Each of the robot's two belt tracks runs in a housing that is open on its inboard side. This part closes it and holds the free ends of both axles. Datum: belt middle between the axles; x along the belt, y up from the axle line, z outboard.

The housing's open face is at z -11, with pilot holes for 2.9 mm screws at (±50.2, 18.1). Its outline is round over each axle at a radius of 20.9, rises to y 29.2 between them, with a square shoulder at x 35.6, and is cut straight at y -6; its wall is 1.8 thick. Axles 4 mm across stand at x ±35 and end at z -11.5; the turning hubs begin at z -7.7. The idler axle, at x -35, may sit up to 0.2 off either way along the belt, from moulding scatter.

A foam seal, 5 wide round a 113 mm long floor opening, must be pressed from above at y 3 along the inboard side. Chassis bosses for 2.9 mm screws stand there at x ±25, z -22, tops at y 3. The fan housing is a cylinder of 43 radius, its upright axis at x 0, z -63.

The belt pulls at 17 N a strand, and each axle carries about 23 N from the glass. Pressure inside is 2.8 kPa below outside. Wet. Two a robot, 100,000 a year.

A flat 2 mm plate follows the housing's outline and takes the two screws. Two bosses on it reach out to z -8, 0.3 short of the hubs, and hold the axles over 3 mm of length. The seat at x +35 is round, 4.02 across. The other is a slot 0.4 longer along the belt, with its middle at x -35.2, so all its extra length lies outward of a true axle. Both have lead-ins, since two axles must be found at once.

The slot lies outward because of the belt: two strands pull the idler axle inward with 34 N, along the slot. With its middle at x -35, the free end would lean in by 0.2, or 0.4 at the limit of the scatter, before the slot's end stopped it. That would tilt the pulley and slacken the belt. Moved 0.2 outward, the slot holds a true axle straight with its inner end, and no axle leans more than 0.2. One that sits 0.2 outward goes in unforced, and the belt draws it to that end. One that sits 0.2 inward is pushed out by the lead-in, which is 0.29 wide.

For the seal, a sill 125 long runs inboard to z -19 and lies on the foam. Suction draws the chassis floor away from it, so two 8 mm lugs reach on to the floor's screws and hold the joint shut. Their screw slots are open at the end, in the line of draw, so the mould needs no slide. Three gussets tie sill to plate.

At the fan the sill stops 44 mm from its axis, just clear. I injection mould it in PC-ABS, stiffer in warmth than ABS beside a motor drive, parted at the inner face.

The part in FreeCAD (millimetres):

```python
"""Track guard."""

import FreeCAD as App
import Part
from FreeCAD import Vector
from math import acos, atan2, cos, degrees, radians, sin, tan

RIB_DRAFT = 0.5
RIB = 1.4
SCREW_CLEAR = 3.2
SCREW_BOSS = 6
WHEELBASE = 70
HUB_Z = (-7.7, 12.7)
BUSH_BORE = 4
BUSH_D = 8
AXLE_Z = -11.5
GUARD_Z, SIDE_Z, SIDE_T = -11, 16, 2
HOOD_R, HOOD_T, HOOD_ARCH, HOOD_LOW = 19.1, 1.8, 8.3, -6  # the hood leaves the belt less room than its teeth are high
HOOD_EAR_R, HOOD_EAR_ANGLE = 23.6, 50
AXLE_SLOT = 0.4  # the guard's seat for the idler's axle is so much longer than wide
SILL_Y = 3
SILL_T = 2.4
SILL_Z = (-19, 24)
LUG_X, LUG_Z, LUG_W = 25, -22, 8  # two lugs on the guard's sill hold the floor up to the foam against the suction
TRACK_SEAL_T = 5
GEARBOX_WALL = 1.2
SIDE_OUT = SIDE_Z + SIDE_T


def polar(r, angle):
    return r * cos(radians(angle)), r * sin(radians(angle))


AXLES = [(WHEELBASE / 2, 0), (-WHEELBASE / 2, 0)]
HOOD_EARS = [(s * (WHEELBASE / 2 + polar(HOOD_EAR_R, HOOD_EAR_ANGLE)[0]), polar(HOOD_EAR_R, HOOD_EAR_ANGLE)[1]) for s in (1, -1)]
LUG_SCREWS = [(s * LUG_X, LUG_Z) for s in (1, -1)]
TRACK_WINDOW = (SIDE_OUT - GUARD_Z + SIDE_T + 1, WHEELBASE + 2 * (HOOD_R + HOOD_T) + 1.4)


def drafted(wide, long, at, root, tip, draft=RIB_DRAFT):
    """A block about the given middle, drawn down from root to tip, narrowing by the draft."""
    x, y = at
    inset = lean(root - tip, draft)
    # the wedge narrows along its y, which is then turned to -z
    block = Part.makeWedge(
        x - wide / 2, -root, y - long / 2, y - long / 2 + inset, x - wide / 2 + inset,
        x + wide / 2, -tip, y + long / 2, y + long / 2 - inset, x + wide / 2 - inset,
    )
    return block.rotated(Vector(0, 0, 0), Vector(1, 0, 0), -90)


def lean(high, angle):
    return high * tan(radians(angle))


def hood_outline(r, low):
    """Round over both pulleys, arched between them, with a square shoulder on the +x side, cut straight at low."""
    a, top = WHEELBASE / 2, r + HOOD_ARCH
    deep = (a**2 - HOOD_ARCH**2) / (2 * HOOD_ARCH)
    meet, step = degrees(atan2(deep, a)), degrees(acos((r - HOOD_R - GEARBOX_WALL) / r))

    def point(s, angle):
        return Vector(s * (a + polar(r, angle)[0]), polar(r, angle)[1], 0)

    crown = Vector(0, top, 0)
    x, y = polar(top + deep, (90 + 180 - meet) / 2)
    edges = Part.makePolygon([point(-1, 0), Vector(-a - r, low, 0), Vector(a + r, low, 0), point(1, 0)]).Edges
    edges.append(Part.Arc(point(1, 0), point(1, step / 2), point(1, step)).toShape())
    edges += Part.makePolygon([point(1, step), Vector(point(1, step).x, top, 0), crown]).Edges
    edges.append(Part.Arc(crown, Vector(x, y - deep, 0), point(-1, meet)).toShape())
    edges.append(Part.Arc(point(-1, meet), point(-1, meet / 2), point(-1, 0)).toShape())
    return Part.Face(Part.Wire(edges))


out = GUARD_Z - SIDE_T
guard = hood_outline(HOOD_R + HOOD_T, HOOD_LOW).extrude(Vector(0, 0, SIDE_T)).translated(Vector(0, 0, out))
guard = guard.multiFuse([Part.makeCylinder(SCREW_BOSS / 2 + 0.4, SIDE_T, Vector(x, y, out)) for x, y in HOOD_EARS])
for x, y in HOOD_EARS:
    guard = guard.cut(Part.makeCylinder(SCREW_CLEAR / 2, SIDE_T + 2, Vector(x, y, out - 1)))

sill = drafted(2 * (TRACK_WINDOW[1] / 2 + TRACK_SEAL_T + 1), SILL_T - 0.4, (0, SILL_Y + SILL_T / 2 - 0.2), GUARD_Z, SILL_Z[0])  # inner sill
guard = guard.fuse(sill).removeSplitter()
# the two corners between the sill and the plate
corners = [e for e in guard.Edges if e.Length > WHEELBASE and abs(e.CenterOfMass.z - out) < 0.01 and e.CenterOfMass.y > 0]
guard = guard.makeFillet(SIDE_T / 2, corners)

lug_end = LUG_Z - SCREW_BOSS / 2
lugs = [drafted(LUG_W, SILL_T, (x, SILL_Y + SILL_T / 2), GUARD_Z, lug_end) for x, _ in LUG_SCREWS]
guard = guard.multiFuse(lugs).removeSplitter()
for x, z in LUG_SCREWS:  # slots for their screws, open in the line of draw
    guard = guard.cut(Part.makeBox(SCREW_CLEAR, SILL_Y + SILL_T, SCREW_BOSS, Vector(x - SCREW_CLEAR / 2, 0, z - SCREW_BOSS)))
    guard = guard.cut(Part.makeCylinder(SCREW_CLEAR / 2, SILL_Y + SILL_T, Vector(x, 0, z), Vector(0, 1, 0)))

mouth, seat = HUB_Z[0] - 0.3, BUSH_BORE + 0.02
guard = guard.multiFuse([Part.makeCylinder((BUSH_D - 0.6) / 2, mouth - GUARD_Z, Vector(x, y, GUARD_Z)) for x, y in AXLES])

# seats and their lead-ins
floor = AXLE_Z - 0.2
flank = [(seat / 2, floor), (seat / 2, mouth - 0.5), ((seat + lean(1, 30)) / 2, mouth)]
half = [Vector(0, y, z) for y, z in [(0, floor)] + flank + [(0, mouth), (0, floor)]]
half = Part.Face(Part.makePolygon(half))
whole = [Vector(0, y, z) for y, z in flank] + [Vector(0, -y, z) for y, z in reversed(flank)]
whole = Part.Face(Part.makePolygon(whole + whole[:1]))
centre, up = Vector(0, 0, 0), Vector(0, 0, 1)

round_seat = half.revolve(centre, up, 360).translated(Vector(AXLES[0][0], 0, 0))
inner, outer = Vector(AXLES[1][0], 0, 0), Vector(AXLES[1][0] - AXLE_SLOT, 0, 0)  # the slot's inner end holds the axle against the belt
long_seat = whole.extrude(Vector(AXLE_SLOT, 0, 0)).translated(outer)
long_seat = long_seat.multiFuse([
    half.revolve(centre, up, 180).translated(outer),
    half.revolve(centre, up, -180).translated(inner),
]).removeSplitter()
guard = guard.cut(round_seat).cut(long_seat)

gussets = []
for x in (-LUG_X, 0, LUG_X):  # gussets
    corner = Vector(x - RIB / 2, SILL_Y + 1, out)
    outline = Part.makePolygon([corner, corner + Vector(0, 8, 0), corner + Vector(0, 0, -3), corner])
    gussets.append(Part.Face(outline).extrude(Vector(RIB, 0, 0)))
guard = guard.multiFuse(gussets).removeSplitter()

result = guard
Part.show(result)
```
